An M12 hexagon bolt, 18 mm across flats and tightened to 20 kN, holds a track sprocket on its splined shaft, and this part passes the bolt's force to the sprocket's hub. Measured from the hub's outer face, the shaft ends 0.5 mm inside, the hub's spline opens a hole of 40.5 mm, and the flat face round it is 64 mm across, at the bottom of a dish 21 mm deep in which part and bolt head must both stay. It sits in wet grit on the outside of a tracked cart, and 240 are needed a year.

A standard M12 washer is 24 mm across. It would bear on the shaft's end and leave the sprocket loose, so this is a special one.

It is 58 mm across, which gives a seat about 8 mm wide all round and leaves 3 mm to the edge of the flat. The bore is 13 mm. The shaft's end stays 0.5 mm clear, so all the force goes into the hub.

Thickness follows from bending. The head presses at a radius of about 8 mm and the hub supports at 20, so the ring has to carry 20,000 × 12/2π = 38,200 N mm. At 6 mm thick that needs about 190 MPa, spread evenly over its section, which C45 stands; at 3 mm it would need four times as much. With a 7.5 mm head the stack is 13.5 mm high, inside the 21 mm dish.

It is turned from bar and parted off, with 0.5 mm chamfers.

The part in OpenSCAD (millimetres):

```openscad
// Shaft washer.

$fn = 96;

SHAFT_WASHER_D = 58;
SHAFT_WASHER_T = 6;
TIE_BOLT_CLEAR = 13;  // M12

bore = TIE_BOLT_CLEAR;
outside = SHAFT_WASHER_D;
height = SHAFT_WASHER_T;
edge = 0.5;

// The section of the washer, chamfered at its four corners, to be revolved about z.
module half_section() {
    polygon([
        [bore / 2, edge],
        [bore / 2 + edge, 0],
        [outside / 2 - edge, 0],
        [outside / 2, edge],
        [outside / 2, height - edge],
        [outside / 2 - edge, height],
        [bore / 2 + edge, height],
        [bore / 2, height - edge]
    ]);
}

rotate_extrude() half_section();
```
